- Rear cover of a small tilting camera head; it hides the camera and its ribbon.
- Datum: middle of the housing's flat open back; heights from the lens axis (mm).
- Housing: ABS, 17.5 wide, from -4.9 to 6.9, walls 1.05. A heel at its lower edge, 4 wide and 1 high, stands out 1.25 and strikes the aircraft's belly at full tilt. The cover must stay clear of that blow.
- Pivot pins: 3 thick, centred at height 2.8, one from each side, ending 4.2 from the middle. The finished head is pushed onto them from its open back, so their way in stays free.
- Two fixed fingers, 6.3 apart, stop the head at its upper end; the cover passes between them.
- The ribbon, 3.5 wide, leaves at the top.
- Glued on, no load of its own. 300,000 per year.

The pins' way in decides the outline. Across the full width the cover ends at height 0.9, which is 0.4 mm below the pins. Only a tongue in the middle goes higher, to 4.9. It is 5.5 mm wide, so it swings between the fingers with 0.4 mm on each side, and the ribbon leaves over its top.

I mould it in ABS, like the housing, so that one glue suits both. At 1.05 mm it stays 0.2 mm behind the heel's face, and the heel takes the blow. A notch 4.3 mm wide lets the heel through and helps to place the cover.

Two pegs, 1 x 1.6 mm and 0.8 mm long, stand just inside the housing's side walls with 0.1 mm of play. They hold the cover sideways only: until the glue sets, it can still slide up into the pins' way or turn a little. So the head stands on a flat plate meanwhile, with the cover's lower edge pressed down on the same plate. That sets it level and within 0.1 mm of its height. The piece is a flat plate with pegs on one face, and a plain two-part mould makes it.

The part in CadQuery (millimetres):

```python
"""Camera back."""

import cadquery as cq

FIT = 0.15
HEAD_WALL = 1.05
FACE_H = 9.5
HEAD_W, HEAD_TOP = 17.5, 6.8
TILT_Z = 2.8
TRUNNION_D = 3
HEEL_W = 4
FINGER_GAP = 6.3
FINGER_PLAY = 0.4


def make_camera_back():
    """Closes the housing but for the trunnions' way in; two pegs and the heel locate it sideways."""
    low, high, way = -FACE_H / 2 - 0.1, HEAD_TOP - 1.9, TILT_Z - TRUNNION_D / 2 - 0.4
    plate = (
        cq.Workplane("XZ")
        .center(0, (low + way) / 2)
        .rect(HEAD_W, way - low)
        .extrude(-HEAD_WALL)
        .edges("|Y")
        .fillet(0.9)
    )
    finger = (
        cq.Workplane("XZ")
        .center(0, (low + high) / 2)
        .rect(FINGER_GAP - 2 * FINGER_PLAY, high - low)
        .extrude(-HEAD_WALL)
        .edges("|Y")
        .fillet(0.9)
    )
    heel = (
        cq.Workplane("XZ")
        .center(0, low)
        .rect(HEEL_W + 2 * FIT, 2 * HEAD_WALL + FIT)
        .extrude(-HEAD_WALL)
    )
    pegs = (
        cq.Workplane("XZ")
        .pushPoints([(side * (HEAD_W / 2 - HEAD_WALL - 0.6), (low + way) / 2) for side in (1, -1)])
        .rect(1, 1.6)
        .extrude(0.8)
    )
    return plate.union(finger).cut(heel).union(pegs)


result = make_camera_back()
```
